The front end of a lead screw needs steadying, and its slider needs a fixed point to home against. One plate does both, on each of six slides; we make five machines a year.

Heights are from the underside of the slide's base, and the base is 30 wide. The plate stands on a step 5 high and 7 long, against an upright wall. M2.5 screws come from below at y = ±7 in the middle of the step, and a 2.5 mm dowel stands 3 proud between them. The screw's axis is at 27.5. It ends in a 685 bearing (5 × 11 × 5), which carries no thrust. The slider runs onto an M3 stop screw 9.5 beside the axis, with about 31 N. On three slides the stop is on the left, on three on the right, and its position must be adjustable. A 0.4 mm drive wire passes over the plate at 37.7, on the centreline, and must not touch.

The bearing should guide the screw without clamping it lengthwise, because the thrust is taken elsewhere. Its seat is 11.02 across and 5.5 deep for a 5 mm bearing, with a shoulder opening of 9 behind it, so it floats by 0.5.

The plate is milled from 6061-T6, 7 thick. Two M3 threads go right through, one each side of the axis. One piece then serves left and right, and the stop screw can be set and locked with a nut. Outline, seat and threads are cut in one clamping.

The top is at 35.5, which leaves 2 mm under the wire. In the foot are two M2.5 threads and a dowel slot 3 × 2.55, long side along the screw: the step's wall squares the plate and the dowel only sets it sideways.

CAD program (FreeCAD, mm):

```python
"""Slide end plate."""

import FreeCAD as App
import Part
from FreeCAD import Vector

PITCH = {2.5: 0.45, 3: 0.5, 4: 0.7, 5: 0.8}
RUN_OUT = 2  # pitches that a blind hole is drilled past its thread
LEAD_IN = 0.4
SLIP = 0.02
SLIDE_W = 30
BASE_STEP = 5
SLIDE_AXIS = 27.5
SLIDE_PLATE_T = 7
SLIDE_END_PLATE_TOP, SLIDE_END_PLATE_CORNER = 35.5, 2.5
FOOT_Y = 7
FOOT_THREAD = 8.6
DOWEL_SLOT = (3, 2.55, 3.5)  # in the plate's foot, along the screw: lengthwise the step's wall alone sets the plate, and squares it
SLIDE_BEARING = (5, 6.9, 7.3, 11, 5)  # 685-ZZ
SLIDE_SEAT_D, SLIDE_SEAT_DEEP, SLIDE_SHOULDER_D = SLIDE_BEARING[3] + SLIP, SLIDE_BEARING[4] + 0.5, 9  # it floats: the motor takes the thrust
HOME_Y = 9.5
NX = Vector(-1, 0, 0)
NZ = Vector(0, 0, -1)


def tapped(shape, point, way, d, depth):
    """A blind metric thread, with the tap drill's run-out below it, in a face whose outward normal is way."""
    shape = shape.cut(Part.makeCylinder(d / 2, depth, point, -way))
    return shape.cut(Part.makeCylinder((d - PITCH[d]) / 2, depth + RUN_OUT * PITCH[d], point, -way))


def bore(shape, point, way, d, depth, lead_in=0):
    shape = shape.cut(Part.makeCylinder(d / 2, depth, point, -way))
    if lead_in:
        shape = shape.cut(Part.makeCone(d / 2 + lead_in, d / 2, lead_in, point, -way))
    return shape


def upright_plate(t, width, bottom, top, corner):
    """A plate across x, from x = 0, with its two upper corners cut off."""
    y = width / 2
    outline = Part.makePolygon([
        Vector(0, -y, bottom),
        Vector(0, y, bottom),
        Vector(0, y, top - corner),
        Vector(0, y - corner, top),
        Vector(0, -y + corner, top),
        Vector(0, -y, top - corner),
        Vector(0, -y, bottom),
    ])
    return Part.Face(outline).extrude(Vector(t, 0, 0))


def foot_holes(shape):
    x = SLIDE_PLATE_T / 2
    for y in (-FOOT_Y, FOOT_Y):
        shape = tapped(shape, Vector(x, y, BASE_STEP), NZ, 2.5, FOOT_THREAD)
    length, width, deep = DOWEL_SLOT
    r = width / 2
    c = length / 2 - r
    a, b = Vector(x - c, -r, BASE_STEP), Vector(x + c, -r, BASE_STEP)
    d, e = Vector(x + c, r, BASE_STEP), Vector(x - c, r, BASE_STEP)
    slot = Part.Wire([
        Part.LineSegment(a, b).toShape(),
        Part.Arc(b, Vector(x + length / 2, 0, BASE_STEP), d).toShape(),
        Part.LineSegment(d, e).toShape(),
        Part.Arc(e, Vector(x - length / 2, 0, BASE_STEP), a).toShape(),
    ])
    return shape.cut(Part.Face(slot).extrude(Vector(0, 0, deep)))


plate = upright_plate(SLIDE_PLATE_T, SLIDE_W, BASE_STEP, SLIDE_END_PLATE_TOP, SLIDE_END_PLATE_CORNER)
seat = Vector(0, 0, SLIDE_AXIS)  # seat of a 685 bearing
plate = bore(plate, seat, NX, SLIDE_SEAT_D, SLIDE_SEAT_DEEP, LEAD_IN)
plate = bore(plate, seat, NX, SLIDE_SHOULDER_D, SLIDE_PLATE_T)
for y in (-HOME_Y, HOME_Y):  # the stop screw takes the left one on three slides and the right one on three
    plate = bore(plate, Vector(0, y, SLIDE_AXIS), NX, 3, SLIDE_PLATE_T)
plate = foot_holes(plate)

result = plate.removeSplitter()
Part.show(result)
```
